Two disc springs of 20 mm outside diameter press a friction clutch together in a prosthetic hand, and this part passes the pull of four nuts to the rim of the lower spring. The nuts are M2.5, 5 mm across flats, on threaded posts at x = ±9.2, y = ±8 mm from the clutch's axis, and share 500 N. A 10 mm boss on the lid ends 0.2 mm above the part and comes closer as the nuts are tightened, and a 5.8 mm sleeve turns on the axis. The frame's floor lies 11.2 mm from the axis at y = -11.2, and a 22 mm motor has its axis at x = 22.5. We need 20 a year.

The shape follows the force: a ring under the spring's rim, with an ear at each nut. At 20 a year it is milled from 7075 plate, with outline and holes in one set-up.

The ring is 21 mm across, just beyond the 20 mm spring. Its 14 mm bore lets the lid's boss dip in while the springs are tightened, and clears the turning sleeve. That leaves a land 3 mm wide under the spring.

Ears of 2.6 mm radius carry the 5 mm nuts. They reach 10.6 mm toward the frame's floor, which leaves 0.6 mm. Holes of 2.7 mm let the plate slide along the M2.5 posts, so it can settle level.

The ring bends most midway along its longest span between two ears, at x = 0. On each side of that line two nuts pull with 250 N at 9.2 mm, and the spring's rim presses back with 250 N, centred 6.37 mm out. The difference, about 708 N mm, is shared by the two sections there, each 3.5 mm wide and 2 mm thick, which see roughly 150 MPa. 7075-T6 yields near 500 MPa, about three times that.

The model, in CadQuery:

```python
"""Spring plate."""

import math
import cadquery as cq

CLEAR = {1.6: 1.8, 2: 2.2, 2.5: 2.7, 3: 3.2}  # ISO 273 fine, but medium for M1.6
RING_D = 21
RING_EAR = (9.2, 8)
RING_EAR_R = 2.6
SPRING_PLATE = (14, 2)
SLIP_THREAD = (2.5, 4.7)

EARS = [(i * RING_EAR[0], j * RING_EAR[1]) for i in (-1, 1) for j in (-1, 1)]


def between_ring_and_ear(edge):
    c = edge.Center()
    return abs(math.hypot(c.x, c.y) - RING_D / 2) < 0.01 and abs(c.y) > 1


def eared_plate(thickness):
    ring = cq.Workplane("XY").circle(RING_D / 2).extrude(thickness)
    ears = cq.Workplane("XY").pushPoints(EARS).circle(RING_EAR_R).extrude(thickness)
    return ring.union(ears).edges("|Z").filter(between_ring_and_ear).fillet(2.1)


result = (
    eared_plate(SPRING_PLATE[1])
    .faces(">Z")
    .workplane(origin=(0, 0, 0))
    .hole(SPRING_PLATE[0])
    .pushPoints(EARS)
    .hole(CLEAR[SLIP_THREAD[0]])
)
```
